The upper half of a gesture controller, worn on the back of the hand, carries the controls and the circuit board. From the middle of the case's underside, y toward the fingers, it meets the base at 5 mm on an oval 70 x 57 mm; 2 mm screws come up at (±27.5, ±11), where the base has 4.6 mm recesses 0.6 mm deep. A 50 mm round board, cut away beyond y = 15.1 from x = -8.4 to its +x edge, hangs with its top face at 10 mm, on three 2 mm screws at 21 mm radius (30, 220 and 315 degrees) and a 1.7 mm hole at (21, 3). Through the top come a 23 mm light window in the centre, a 6.5 mm button at 20 mm radius and 130 degrees, and a 4 mm square slider at x = -20.5 that moves 2 mm along y. A trim disc, 49 x 1 mm, lies flush on top. At the finger end a battery plug must be reachable at x = 8, in a socket 6.6 mm wide and 4.4 mm high that hangs under the board with its mouth at y = 19, and a lead with a 3.2 mm strain relief leaves at x = -11.5. Yearly need is 100,000.

Controls, board and trim all locate from this one part, which keeps the buttons in line with their switches. It is an ABS moulding with 1.5 mm walls, parted at the seam, with every boss and wall standing in the draw.

The deck runs from 15 to 16.5 mm. A 49.3 mm recess above it takes the trim disc flush, and the window, button and slider load from below, so their flanges cannot come out through the deck. Three bosses and a pin reach down to the board's top face and set its height.

The four case bosses run 0.525 mm past the seam into the base's 0.6 mm recesses, which aligns the halves. Their pilot holes are 1.6 mm for the 2 mm thread.

At the finger end, a recess 30 mm wide with 1.1 mm walls gives fingers room at the plug and keeps them off the board. Beside it, a half-round notch, 0.2 mm under the strain relief's size, squeezes the lead in the seam.

CAD program (FreeCAD, mm):

```python
"""Controller cover."""

import math
import FreeCAD as App
import Part
from FreeCAD import Vector

DRAFT = 1  # degrees
PLAY = 0.15  # a side, where moulded pieces slide or drop together
LEAD_IN = 0.3
SLACK = 0.3  # between two stops, so that tolerances never hold a switch pressed or short of its detent
LARGE_PILOT = 1.6
LARGE_BOSS = 4.4
SPIGOT = 0.6  # depth of the base's recess for a screw boss; the boss, trimmed with the walls inside, enters it by 0.525
PIN_D = 1.5
BOARD_T = 1
BT_SOCKET = (6.6, 6.5, 4.4)
CASE_WALL = 1.5
CASE_SEAM_Z, DECK_Z, DIAL_Z = 5, 15, 16.5
COVER_ROWS = [(CASE_SEAM_Z, 35, 28.5, 2.8), (8.5, 34.4, 28.3, 2.7), (12, 32.2, 27.7, 2.45), (15.3, 28.6, 26.6, 2.2), (17.5, 25.7, 25.7, 2)]
SCOOP_R, SCOOP_X, SCOOP_Z = 20, 43.3, 26.9
DIAL_D, DIAL_T = 49, 1
DOME_D = 23
BUTTON_R = 20
BUTTON_ANGLE = 130
BUTTON_D = 6.5
SLIDER_X = -20.5
SLIDER_W = 4
SLIDER_TRAVEL = 2
CASE_SCREWS = [Vector(x, y, 0) for x in (-27.5, 27.5) for y in (-11, 11)]
CASE_CORE_Z = 12.2
CONTROL_Z = 9
CONTROL_SCREW_R = 21
CONTROL_SCREW_ANGLES = (30, 220, 315)
CONTROL_SCREW_L = 5
CONTROL_PIN = Vector(21, 3, 0)
DOCK_X, DOCK_Y, DOCK_W, DOCK_TOP_Z, DOCK_WALL = 8, 16.5, 30, 12, 1.1  # recess round the cell's plug: middle, back wall, width, brow
THUMB_SOCKET_AT = (-11.5, 18.6)
GROMMET_D = 3.2
GROMMET_L = 1.6
GROMMET_SQUEEZE = 0.2
LEAD_Y, LEAD_ANGLE = 27.1, 6.5  # where the thumb lead crosses the wall, and how the wall lies there


def polar(r, angle, z=0):
    return Vector(r * math.cos(math.radians(angle)), r * math.sin(math.radians(angle)), z)


def lean(height):
    """What a drafted wall of that height leans."""
    return abs(height) * math.tan(math.radians(DRAFT))


def post(place, d, root, tip):
    """A drafted round hanging from root down to tip, d across at its tip."""
    return Part.makeCone(d / 2, d / 2 + lean(tip - root), root - tip, place + Vector(0, 0, tip))


def bore(place, d, mouth, floor):
    """A drafted hole going up, with a lead-in at its mouth, d across half way down."""
    more = 0.35 * lean(floor - mouth)
    wall = [(d / 2 + more + LEAD_IN, mouth), (d / 2 + more, mouth + LEAD_IN)]
    return turned([(0, mouth), *wall, (d / 2 - more, floor), (0, floor)]).translated(place)


def turned(points):
    """A solid of revolution about z through (radius, height) points."""
    outline = Part.makePolygon([Vector(r, 0, z) for r, z in points + points[:1]])
    return Part.Face(outline).revolve(Vector(0, 0, 0), Vector(0, 0, 1), 360)


def rectangle(width, length, z, radius=0):
    """A rectangular wire about z, with rounded corners if it has a radius."""
    x, y = width / 2 - radius, length / 2 - radius
    corners = [Vector(x, y, z), Vector(-x, y, z), Vector(-x, -y, z), Vector(x, -y, z)]
    if not radius:
        return Part.makePolygon(corners + corners[:1])
    edges = []
    for k, corner in enumerate(corners):
        start = corners[k - 1] + polar(radius, 90 * k)
        edges.append(Part.makeLine(start, corner + polar(radius, 90 * k)))
        edges.append(Part.makeCircle(radius, corner, Vector(0, 0, 1), 90 * k, 90 * (k + 1)))
    return Part.Wire(edges)


def block(width, length, root, tip, radius=0, taper=DRAFT):
    """A drafted block about z, width x length at its root."""
    inset = (tip - root) * math.tan(math.radians(taper))
    low = rectangle(width, length, root, radius)
    high = rectangle(width - 2 * inset, length - 2 * inset, tip, radius - inset if radius else 0)
    return Part.makeLoft([low, high], True, True)


def pin(root, length):
    """A locating pin with a lead-in."""
    tip, r = root + length, PIN_D / 2
    return turned([(0, root), (r, root), (r, tip - math.copysign(LEAD_IN, length)), (r - LEAD_IN, tip), (0, tip)])


def quadrant(a, b, fullness, steps=5):
    """Points of a superellipse from (a, 0) up to, but without, (0, b)."""
    turns = [k * math.pi / 2 / steps for k in range(steps)]
    reach = [(math.cos(t) ** fullness + math.sin(t) ** fullness) ** (-1 / fullness) for t in turns]
    return [(a * r * math.cos(t), b * r * math.sin(t)) for t, r in zip(turns, reach)]


def oval(z, a, b, fullness):
    """One contour of the controller's case."""
    half = quadrant(a, b, fullness) + [(-y, x) for x, y in quadrant(b, a, fullness)]
    points = [Vector(x, y, z) for x, y in half + [(-x, -y) for x, y in half]]
    points = points[2:] + points[:2]
    curve = Part.BSplineCurve()
    curve.interpolate(Points=points, PeriodicFlag=True, Parameters=[float(k) for k in range(len(points) + 1)])
    return Part.Wire([curve.toShape()])


def case_body(depth=0):
    """The case above its seam, that deep under the skin."""
    rows = [oval(z - 0.7 * depth, a - 0.95 * depth, b - 0.95 * depth, n) for z, a, b, n in COVER_ROWS]
    solid = Part.makeLoft(rows, True, False, False, 8)
    for x in (-SCOOP_X, SCOOP_X):
        solid = solid.cut(Part.makeCylinder(SCOOP_R + depth, 2 * DIAL_D, Vector(x, -DIAL_D, SCOOP_Z), Vector(0, 1, 0)))
    if depth:
        solid = solid.cut(Part.makeBox(100, 100, 10, Vector(-50, -50, DIAL_Z - depth)))
    return solid


def control_screws():
    return [polar(CONTROL_SCREW_R, angle) for angle in CONTROL_SCREW_ANGLES]


def dock(end, wall=0):
    """From the seam to the height end, the walled recess at the finger end, open ahead and underneath, in which the cell's plug is pinched for charging."""
    solid = block(DOCK_W + 2 * wall, DOCK_W + 2 * wall, CASE_SEAM_Z, end, 1 + wall, -DRAFT / 2 if wall else DRAFT)
    return solid.translated(Vector(DOCK_X, DOCK_Y + DOCK_W / 2, 0))


def socket_notch():
    """Gap in the back wall of the dock, which the cell's socket fills."""
    solid = block(BT_SOCKET[0] + 2 * PLAY + 0.1, 2 * DOCK_WALL, CASE_SEAM_Z, CONTROL_Z + PLAY)
    return solid.translated(Vector(DOCK_X, DOCK_Y - DOCK_WALL / 2, 0))


def lead_place():
    """Where the thumb lead leaves the case, on the seam, z pointing outward."""
    turn = App.Rotation(Vector(0, 0, 1), LEAD_ANGLE) * App.Rotation(Vector(1, 0, 0), -90)
    return App.Placement(Vector(THUMB_SOCKET_AT[0], LEAD_Y, CASE_SEAM_Z), turn)


def lead_notch(place):
    """Seat that squeezes a grommet of the thumb lead, half in each of two shells."""
    solid = Part.makeCylinder((GROMMET_D - GROMMET_SQUEEZE) / 2, 3 * GROMMET_L, Vector(0, 0, -1.5 * GROMMET_L))
    return solid.transformed(place.toMatrix())


def key_holes(low, high, play=0.2):
    """Holes for the light dome, the take-off button and the power slider."""
    dome = Part.makeCylinder(DOME_D / 2 + PLAY, high - low, Vector(0, 0, low))
    button = Part.makeCylinder(BUTTON_D / 2 + play, high - low, polar(BUTTON_R, BUTTON_ANGLE, low))
    slot = rectangle(SLIDER_W + 2 * play, SLIDER_W + SLIDER_TRAVEL + SLACK + 2 * play, low, 0.4)
    slider = Part.Face(slot).extrude(Vector(0, 0, high - low)).translated(Vector(SLIDER_X, 0, 0))
    return [dome, button, slider]


top = CONTROL_Z + BOARD_T

# bosses and the board's pin
trim = case_body(CASE_WALL / 2)
posts = [post(place, LARGE_BOSS, DIAL_Z, CASE_SEAM_Z - SPIGOT).common(trim) for place in CASE_SCREWS]
posts += [post(place, LARGE_BOSS, DECK_Z + 0.5, top) for place in control_screws()]
posts.append(post(CONTROL_PIN, PIN_D + 1, DECK_Z + 0.5, top).fuse(pin(top, -1.5).translated(CONTROL_PIN)))

# the hollow of the case, outside and inside the walls of the dock
hollow = case_body(CASE_WALL)
recess = dock(DOCK_TOP_Z).fuse(dock(DIAL_Z).common(hollow)).removeSplitter()

cover = case_body().cut(hollow.cut(dock(DIAL_Z, DOCK_WALL)))
cover = cover.cut(recess)
cover = cover.fuse(posts)
cover = cover.cut(Part.makeCylinder(DIAL_D / 2 + PLAY, 2 * DIAL_T, Vector(0, 0, DIAL_Z)))
cover = cover.cut(key_holes(DECK_Z - 1, DIAL_Z + 1))
cover = cover.cut([bore(place, LARGE_PILOT, CASE_SEAM_Z - SPIGOT, CASE_CORE_Z) for place in CASE_SCREWS])
cover = cover.cut([bore(place, LARGE_PILOT, top, CONTROL_Z + CONTROL_SCREW_L + 1) for place in control_screws()])
cover = cover.cut([socket_notch(), lead_notch(lead_place())])

result = cover
Part.show(result)
```
